A network module slides into a bay, 27 mm deep, in a rack power switch and plugs in at the back. This part backs the module's main board and steers the module, so that its connector arrives in line.

Datum: module's middle, case underside, case front face; x/z and depth y, mm.
- Main board: M3 threads at y 22.6, at x/z -64/8, -64/34.8, 25.5/24.5 and 43.5/30.9. Screw heads are 2.4 high.
- Boards and jacks reach down to z 2.5, and the case floor lies at z 1.2. The floor is cut away up to y 2.6.
- Floor guides: inner faces at x ±68.6, from y 6 to 24, up to z 2.7.
- The module enters between tabs at x ±68.8. Its own faceplate has a flange over this part, with the underside at z 41.7. The bay ends at y 27.
- The board's connector, 33 x 8.9, stands through at x -18.75, z 12.1.

Mating takes about 20 N by estimate. The module weighs some 0.2 kg and is changed rarely. Hidden in use; 4,000 a year.

Between the floor and the boards there is 1.3 mm of height, and the part that steers the module has to run there. Sheet of 0.8 mm leaves 0.2 mm below it and 0.3 mm above. Sheet of 1.2 mm would leave 0.1 mm in all.

So one piece of 0.8 mm steel is laser cut and folded once: an upright plate behind the main board, and a runner forward along the floor. It comes galvanised, and being hidden it needs no paint, which the guides would scrape off anyway.

The runner is 136.6 mm wide, with 0.3 mm a side between the guides and 0.5 mm between the tabs. Toward the fold, which goes in first, it narrows by 3 mm a side over 5 mm of length, so it finds its way when the module is put in askew.

The plate ends at z 41, 0.7 mm under the flange. Its window is 34.5 x 10.5 mm, about 0.8 mm clear of the connector all round. Four 3.4 mm holes take the M3 screws, whose heads stay 1.2 mm from the end of the bay.

The model, in build123d:

```python
"""Module carrier.

x runs to the right from the module's middle, y up from the case's underside, z forward from the case's front face.
The brief's height z is y here, and its depth y is -z."""

from build123d import *

SHEET, BEND = 1.2, 0.8  # thickness of the case's steel, and inside bend radius
KNEE = SHEET + BEND  # where a bend in the case's steel runs out into the flat
RELIEF = KNEE + SHEET / 2
CLEAR_M3 = 3.4
BOARD = 1.6
MODULE_X = 123.75
NETWORK_POSTS = [(-64, 8), (-64, 34.8), (25.5, 24.5), (43.5, 30.9)]
NETWORK_Y, SPACER, CARRIER_SHEET, CARRIER = 16, 5, 0.8, 68.3  # depth of the main board; half width of it and the carrier
CARRIER_Y, CARRIER_SPAN, CARRIER_WINDOW = NETWORK_Y + BOARD + SPACER, (SHEET + 0.2, 41), (34.5, 10.5)
PIN_PITCH = 2.54
RUNNER_LEAD = (3, 5)
DECK = 8  # underside of the board in the case that the module plugs into
DECK_TOP = DECK + BOARD
DOCK_X = 105
DOCK_Z = DECK_TOP + PIN_PITCH
CUT = Mode.SUBTRACT
ON = (Align.CENTER, Align.CENTER, Align.MIN)


def both(half, middle=0):
    return middle - half, middle + half


def rods(d, z, at=((0, 0),), mode=Mode.ADD):
    """Cylinders along z, between two of its values."""
    with Locations(*[(x, y, min(z)) for x, y in at]):
        Cylinder(d / 2, abs(z[1] - z[0]), align=ON, mode=mode)


def pull(sketch, span, plane=Plane.XY, taper=0, mode=Mode.ADD):
    """Extrudes a sketch between two values of the axis square to its plane; with taper, its walls lean in by that draft."""
    normal = Vector(*(abs(v) for v in plane.z_dir))
    start = Plane(normal * span[0], z_dir=normal * (span[1] - span[0]))
    prism = extrude(Pos(start.origin) * plane.location * sketch, abs(span[1] - span[0]), dir=start.z_dir, mode=Mode.PRIVATE if taper else mode)
    if taper:
        add([solid.draft(solid.faces().filter_by(start, reverse=True), start, taper) for solid in prism.solids()], mode=mode)


def outline(*points):
    with BuildSketch(mode=Mode.PRIVATE) as sketch:
        Polygon(*points, align=None)
    return sketch.sketch


def pads(size, at=((0, 0),), radius=0):
    """Rectangles of one size, with round corners if a radius is given."""
    with BuildSketch(mode=Mode.PRIVATE) as sketch:
        with Locations(*at):
            RectangleRounded(size[0], size[1], radius) if radius else Rectangle(size[0], size[1])
    return sketch.sketch


def strip(points, thick, radius):
    """The section of a bent sheet whose middle runs through the points; radius is the inside one."""
    line = [Vector(*p) for p in points]
    ways = [(b - a).normalized() for a, b in zip(line, line[1:])]
    sides, corners = {1: [], -1: []}, []
    for point, before, after in zip(line, ways[:1] + ways, ways + ways[-1:]):
        mitre = Vector(0, 0, 1).cross(before + after) / (1 + before.dot(after))
        left = before.cross(after).Z
        for side, edge in sides.items():
            edge.append(point + mitre * (side * thick / 2))
            if abs(left) > 1e-6:
                corners.append((edge[-1], radius if side * left > 0 else radius + thick))
    with BuildSketch(mode=Mode.PRIVATE) as sketch:
        Polygon(*sides[-1], *sides[1][::-1], align=None)
        for corner, r in corners:
            fillet(sketch.vertices().sort_by_distance(corner)[0], r)
    return sketch.sketch


mid, runner = CARRIER_SHEET / 2, CARRIER_SPAN[0]
through = (-CARRIER_Y - CARRIER_SHEET, -CARRIER_Y)
with BuildPart() as carrier:
    section = [(runner + mid, -RELIEF), (runner + mid, -CARRIER_Y - mid), (CARRIER_SPAN[1], -CARRIER_Y - mid)]
    pull(strip(section, CARRIER_SHEET, BEND), both(CARRIER), Plane.YZ)
    for way in (-1, 1):  # the runner narrows toward its bend, and so finds its way between the guides
        edge, neck, knee = way * CARRIER, way * (CARRIER - RUNNER_LEAD[0]), BEND - CARRIER_Y
        lead_in = outline((edge, knee + RUNNER_LEAD[1]), (neck, knee), (neck, through[0]), (edge, through[0]))
        pull(lead_in, (runner, runner + RELIEF), Plane.XZ, mode=CUT)
    pull(pads(CARRIER_WINDOW, [(DOCK_X - MODULE_X, DOCK_Z)]), through, mode=CUT)
    rods(CLEAR_M3, through, NETWORK_POSTS, CUT)

result = carrier.part
```
